A servo motor turns a welding robot's turret on its fixed base, through one pair of spur gears and a reducer. This part is the small gear on the motor's shaft. Distances run along the shaft from the motor's mounting face.

- Shaft: 22 mm, ending at 50 mm; its 6 mm key lies from 10 to 48 mm and stands 2.5 mm proud.
- Mating gear: module 2, 85 teeth, 20°, from 39 to 57 mm, centre distance 111 mm. Its teeth are thinned by 0.08 mm.
- Ratio: between 3.2 and 3.4.
- Torque: 7.7 N m continuous, 21 N m peak, reversing, at up to 3,600 rpm.
- Centre error and run-out together: up to 0.2 mm. The teeth cannot be ground.
- Room: 62 mm across, closed at 59.5 mm. It is greased.
- It must not creep along the shaft.
- 800 a year.

The centre distance settles the count: 2 × 111 / 2 − 85 = 26 teeth, a ratio of 3.27 and a 56 mm tip circle, which clears the 62 mm room.

The load reverses all day, so I take 16MnCr5, turned, hobbed and case hardened. Only the bore is ground. Each tooth is thinned by 0.08 mm. With the mating gear's 0.08 mm, the pair takes 0.16 / (2 tan 20°) = 0.22 mm of error before it binds.

The teeth are 20 mm long, so the 18 mm gear stays fully covered if the pinion sits a little high or low. The shaft ends within the toothed length, so a 40 mm hub carries the bore on toward the motor, 40 mm in all. The keyway then bears on some 27 mm of key: 1,900 N over 27 × 2.5 mm is 28 N/mm². An M6 set screw through the hub presses on the key and stops creep. The hub is smaller than the tooth roots, so the hob runs out freely.

CAD program (CadQuery, mm):

```python
"""J1 pinion, on the motor of the robot's first axis. Z = 0 is its toothed end, 57.5 from the motor's mounting face, and Z runs back toward the motor."""

import math
import cadquery as cq

LEAD = 0.5  # lead-in of seats and spigots

SERVO_SHAFT = 22
SERVO_KEY = 6  # width
J1_MODULE = 2
J1_PINION_TEETH = 26
J1_GEAR_FACE = 18
J1_PINION_HUB = 40
J1_PINION_LENGTH = 40
J1_SET_SCREW = 6
J1_SET_SCREW_Z = 30
BACKLASH = 0.04


def polar(radius, angle):
    return radius * math.cos(math.radians(angle)), radius * math.sin(math.radians(angle))


def flank(module, teeth, radius, shift=0.0, backlash=BACKLASH):
    """Half the angle of an involute tooth at a radius."""
    involute, base = lambda a: math.tan(a) - a, module * teeth / 2 * math.cos(math.radians(20))
    return math.degrees((math.pi / 2 + 2 * shift * math.tan(math.radians(20)) - backlash) / teeth + involute(math.radians(20)) - involute(math.acos(min(1, base / radius))))


def tooth_gap(module, teeth, height):
    """The first gap of a spur gear that has a tooth on X."""
    pitch, half = module * teeth / 2, 180 / teeth
    radii = [max(pitch - module, pitch * math.cos(math.radians(20))), pitch, pitch + 1.1 * module]
    low, high = [[polar(r, half + side * (half - flank(module, teeth, r))) for r in radii] for side in (-1, 1)]
    return (
        cq.Workplane("XY")
        .moveTo(*low[0])
        .threePointArc(low[1], low[2])
        .threePointArc(polar(radii[2], half), high[2])
        .threePointArc(high[1], high[0])
        .threePointArc(polar(pitch - 1.25 * module, half), low[0])
        .close()
        .extrude(height)
    )


def tip_d(module, teeth):
    return module * (teeth + 2)


KEYWAY_TO = SERVO_SHAFT / 2 + 2.8  # keyway of DIN 6885
TOOTHED_LENGTH = J1_GEAR_FACE + 2

# blank
hub = cq.Workplane("XY").circle(J1_PINION_HUB / 2).extrude(J1_PINION_LENGTH).faces(">Z").edges().chamfer(LEAD)
pinion = (
    cq.Workplane("XY")
    .circle(tip_d(J1_MODULE, J1_PINION_TEETH) / 2)
    .extrude(TOOTHED_LENGTH)
    .edges("%CIRCLE")
    .chamfer(LEAD)
    .union(hub)
    .faces(">Z")
    .workplane()
    .hole(SERVO_SHAFT)
    .edges("%CIRCLE")
    .edges(cq.selectors.RadiusNthSelector(0))
    .chamfer(LEAD)
)

# teeth
gap = tooth_gap(J1_MODULE, J1_PINION_TEETH, TOOTHED_LENGTH)
for k in range(J1_PINION_TEETH):
    pinion = pinion.cut(gap.rotate((0, 0, 0), (0, 0, 1), 360 / J1_PINION_TEETH * k))

# set screw, over the keyway
set_screw = cq.Workplane("YZ", origin=(0, 0, J1_SET_SCREW_Z)).circle(J1_SET_SCREW / 2).extrude(J1_PINION_HUB)
pinion = pinion.cut(set_screw)

# keyway
keyway = cq.Workplane("XY").box(KEYWAY_TO, SERVO_KEY, J1_PINION_LENGTH, centered=(False, True, False))
pinion = pinion.cut(keyway)

result = pinion
```
